- This is the black hand at the end of a toy robot's blue, hollow arm. It holds nothing.
- Datum: on the wrist, midway across it and 1.7 from the sleeve's flat side; z out of the arm, x toward the back of the hand, y across; mm.
- The sleeve ends at z 0. Outside it is 14.4 wide and runs from x −1.7 to 4.6.
- Inside, a flat plate lies at x −0.3 and the roof at x 3.2, falling toward the sides. Ribs stand on the plate and end at z −3.0, so nothing may reach deeper than that.
- A moulding mark up to 0.5 high, 0.5 × 1.6, may stand on the sleeve's end at x 3.45, y 0.
- A child may pull the hand with 67 N along x, about 2 from the wrist.
- Nothing may protrude more than 6 beyond the wrist.
- 400,000 a year; the same piece serves left and right.

A butt joint alone would peel under a sideways pull, so the hand has a tongue that reaches 2.8 mm into the sleeve and is cemented there. The tongue is 7 × 3 mm and lies on the plate with 0.05 mm to spare. At its root, 67 N × 2 mm / 8.5 mm³ gives 16 MPa, which suits ABS for a brief pull.

The hand is an injection-moulded dome, 14 mm wide and 4.1 mm long. Its palm is flatter and squarer than its back. It is symmetrical across y, so it fits either arm.

Tongue and hand together would make a thick lump that sinks as it cools. A slot of 4.6 × 0.9 mm runs through the tongue and 2.3 mm into the hand. A second pocket in the wrist face, 0.6 mm deep, makes room for the sleeve's moulding mark, so the joint closes.

CAD program (build123d, mm):

```python
"""Hand. Drawn with the wrist on z = 0 and the back of the hand toward +x."""

import math
from functools import cache
from build123d import *

DRAFT = 0.6
GATE_ROOM = 0.6
SLEEVE = ((25.3, 7.2, 0), (25.1, 7, 2.2), (24.4, 6.3, 4.3), (22.8, 4.6, 5.7), (19.8, 1.8, 6.3))
SLEEVE_WALL = 1.4
PLATE_T = 1.4
HAND = ((4.4, 7, 0), (4.2, 6.7, 1.4), (3.7, 5.8, 2.7), (2.5, 3.8, 3.7), (0.9, 1.3, 4.1))
HAND_FULL, HAND_MID, PALM = 2.7, 1.7, (0.37, 5)  # the palm is flatter and squarer than the back
TENON, TENON_L, TENON_CORE = (3, 7), 2.8, (4.6, 0.9, 2.3)
SLEEVE_GATE, SLEEVE_GATE_Z = (1.6, 0.5), SLEEVE[-1][2] - SLEEVE_WALL + 0.25  # on the wrist, where the hand has a pocket for it
TENON_X = PLATE_T - HAND_MID + TENON[0] / 2 + 0.05


def level(z):
    return Plane.XY.offset(z)


def oval(half_x, half_y, full, back=None):
    """A superellipse; back gives its -x half another depth, as a share, and another fullness."""
    points = []
    for k in range(32):
        c, s = -math.sin(k * math.tau / 32), math.cos(k * math.tau / 32)
        share, n = back if back and c < 0 else (1, full)
        r = (abs(c) ** n + abs(s) ** n) ** (-1 / n)
        points.append((half_x * r * c * share, half_y * r * s))
    return Face(Wire([Edge.make_spline(points, periodic=True, parameters=list(range(33)))]))


@cache
def dome(rows, full, inset=0.0, back=None, steps=16):
    """A smooth dome through rows, or the one that lies inset inside it."""
    profile = Edge.make_spline([Vector(row) for row in rows])
    with BuildPart() as solid:
        for k in range(steps + 1):
            at, way = profile @ (k / steps), profile % (k / steps)
            lean = math.atan2(-(way.X + way.Y) / 2, way.Z) if k else 0
            thin = inset * math.cos(lean)
            with BuildSketch(level(at.Z - inset * math.sin(lean))):
                add(oval(at.X - thin, at.Y - thin, full, back))
        loft()
    return solid.part


def wrist_pocket(grow=0.0):
    """The room in the hand for the sleeve's gate."""
    width, height = SLEEVE_GATE
    with BuildPart() as pocket:
        with BuildSketch():
            with Locations((SLEEVE_GATE_Z - HAND_MID, 0)):
                RectangleRounded(height + 0.6 + 2 * grow, width + 0.6 + 2 * grow, 0.3)
        extrude(amount=GATE_ROOM + grow, taper=DRAFT)
    return pocket.part


with BuildPart() as hand:
    add(dome(HAND, HAND_FULL, back=PALM, steps=10))
    with BuildSketch():  # tenon, which lies on the arm plate
        with Locations((TENON_X, 0)):
            RectangleRounded(*TENON, 1.4)
    extrude(amount=-TENON_L, taper=DRAFT)
    with BuildSketch(level(-TENON_L)):
        with Locations((TENON_X, 0)):
            SlotOverall(*TENON_CORE[:2], rotation=90)
    extrude(amount=TENON_L + TENON_CORE[2], taper=DRAFT, mode=Mode.SUBTRACT)
    add(wrist_pocket(), mode=Mode.SUBTRACT)

result = hand.part
```
